Design the shaft of a 100 W servo motor. Positions are from the mounting face, positive toward the driven end.

- Output: plain, 8 h6, ending at +25.
- Bearings: two of 8 mm bore, at -1.7 to -8.7 and at -35.64 to -42.64. Each inner ring stops against the shaft on the side facing the rotor. The front ring is pushed on over the output end.
- Rotor core: 10 mm bore, pressed on from the rear, from -10.2 to -26.
- Encoder hub: 6 mm bore, from -42.64 to -47.14. It clamps the rear inner ring and is held by an M3 screw on the axis, whose tip reaches -40.6. The encoder needs it concentric with the bearings.
- Loads: 78 N radial at +20, 49 N inward, 0.955 N m peak, up to 5,000 rpm.
- 20,000 a year.

All seats have to run true to each other, so the shaft is turned from C45 bar and then every seat is ground between centres in one set-up. Reliefs 0.15 mm deep give the wheel its run-out. The output end has a plain centre. At the rear end the M3 hole has to serve as one, and if it opened square, the grinding centre would ride on the edge of its first thread. So that hole has a 60° countersink, 4.2 mm wide at the end face, which still leaves the screw 4.4 mm of full thread.

The output is 7.995 mm and the bearing journals 8.005 mm. Within h6 and k5 they may be 7.991 to 8 mm and 8.001 to 8.007 mm, and the ring's bore 7.992 to 8 mm. So the front ring goes over the output with anything from 9 µm of play to 8 µm of grip, and always grips its journal, by 1 to 15 µm. A tight pair has to be pressed together all the way, with the force on the inner ring. An 11.5 mm collar stops that ring on one side and the rotor core on the other. The core's seat is 10.03 mm, for a press fit. Behind it the shaft drops to 9.8 mm, which forms the rear bearing's shoulder.

The rear journal ends 0.3 mm inside the bearing, so the hub presses on the ring and not on the shaft. The 6 mm stub ends at -46.5, short of the hub's bore end, for the same reason.

Bending is worst near the front bearing. At the 7.7 mm relief it is 1.83 N m, or 41 MPa, which C45 carries easily.

The model, in CadQuery:

```python
"""Shaft."""

import math
import cadquery as cq

COVER_Z = -42.5  # joint of rear bracket and cover
LEAD_IN = 0.3
PITCH = {2: 0.4, 2.5: 0.45, 3: 0.5, 12: 1.5}
DRILL_POINT = 140
FRONT_BEARING = REAR_BEARING = (8, 22, 7)  # 608
WAVE_H = 1.2
SEAT_FLOOR_Z = -0.5
FRONT_BEARING_Z = SEAT_FLOOR_Z - WAVE_H - FRONT_BEARING[2]
PROUD = 0.14  # the rear bearing stands out past that joint by this much
REAR_BEARING_Z = COVER_Z - PROUD
SHEETS = 30
SHEET_T = 0.5
STACK_L = SHEETS * SHEET_T
STACK_FRONT_Z = -11
STACK_REAR_Z = STACK_FRONT_Z - STACK_L
SHAFT_D, SHAFT_L, SHAFT_CHAMFER = 7.995, 25, 0.5  # 8 h6
JOURNAL_D, JOURNAL_Z = 8.005, -1  # 8 k5
COLLAR_D, CORE_SEAT_D, NECK_D = 11.5, 10.03, 9.8
HUB_SEAT_D = 5.995  # 6 h6
REAR_JOURNAL_Z, SHAFT_END_Z = REAR_BEARING_Z + 0.3, -46.5
RELIEF_W, RELIEF_H = 1.1, 0.15  # run-outs for the grinding wheel
CENTRE_D, HUB_THREAD, HUB_DRILL = 2.5, 7.6, 8.6
REAR_CENTRE_D = 4.2  # countersink of the hub screw's hole, for the grinding centre
CORE_RIM_T = 0.8


def lean(height, angle):
    return height * math.tan(math.radians(angle))


def half_section(*points):
    """A closed outline of (radius, z) points, to be revolved."""
    return cq.Workplane("XZ").polyline(points).close()


def blind_thread(size, thread, drill):
    """A tapped hole from z = 0 downward, with the rest of its tap drill's hole; the tap goes 3 pitches past the screw's tip."""
    core = (size - PITCH[size]) / 2
    return half_section((0, 0), (size / 2, 0), (size / 2, -thread), (core, -thread), (core, -drill), (0, -drill - lean(core, 90 - DRILL_POINT / 2))).revolve()


CORE_FRONT_Z, REAR_SHOULDER_Z = STACK_FRONT_Z + CORE_RIM_T, REAR_BEARING_Z + REAR_BEARING[2]
RELIEFS = [(JOURNAL_D, FRONT_BEARING_Z), (CORE_SEAT_D, CORE_FRONT_Z - RELIEF_W), (JOURNAL_D, REAR_SHOULDER_Z - RELIEF_W), (HUB_SEAT_D, REAR_JOURNAL_Z - RELIEF_W)]

out, journal, collar, seat, neck, hub = (d / 2 for d in (SHAFT_D, JOURNAL_D, COLLAR_D, CORE_SEAT_D, NECK_D, HUB_SEAT_D))
shaft = half_section(
    (0, SHAFT_L - CENTRE_D / 2 / lean(1, 30)), (CENTRE_D / 2, SHAFT_L), (out - SHAFT_CHAMFER, SHAFT_L), (out, SHAFT_L - SHAFT_CHAMFER), (out, JOURNAL_Z), (journal, JOURNAL_Z - LEAD_IN),
    (journal, FRONT_BEARING_Z), (collar, FRONT_BEARING_Z), (collar, CORE_FRONT_Z), (seat, CORE_FRONT_Z), (seat, STACK_REAR_Z), (neck, STACK_REAR_Z - 0.5),
    (neck, REAR_SHOULDER_Z), (journal, REAR_SHOULDER_Z), (journal, REAR_JOURNAL_Z + LEAD_IN), (journal - LEAD_IN, REAR_JOURNAL_Z), (hub, REAR_JOURNAL_Z),
    (hub, SHAFT_END_Z + LEAD_IN), (hub - LEAD_IN, SHAFT_END_Z), (0, SHAFT_END_Z),
).revolve()
for d, z in RELIEFS:
    shaft = shaft.cut(half_section((d / 2 - RELIEF_H, z), (collar, z), (collar, z + RELIEF_W), (d / 2 - RELIEF_H, z + RELIEF_W)).revolve())
shaft = shaft.cut(blind_thread(3, HUB_THREAD, HUB_DRILL).rotate((0, 0, 0), (1, 0, 0), 180).translate((0, 0, SHAFT_END_Z)))
shaft = shaft.cut(half_section((0, SHAFT_END_Z), (REAR_CENTRE_D / 2, SHAFT_END_Z), (0, SHAFT_END_Z + REAR_CENTRE_D / 2 / lean(1, 30))).revolve())

result = shaft
```
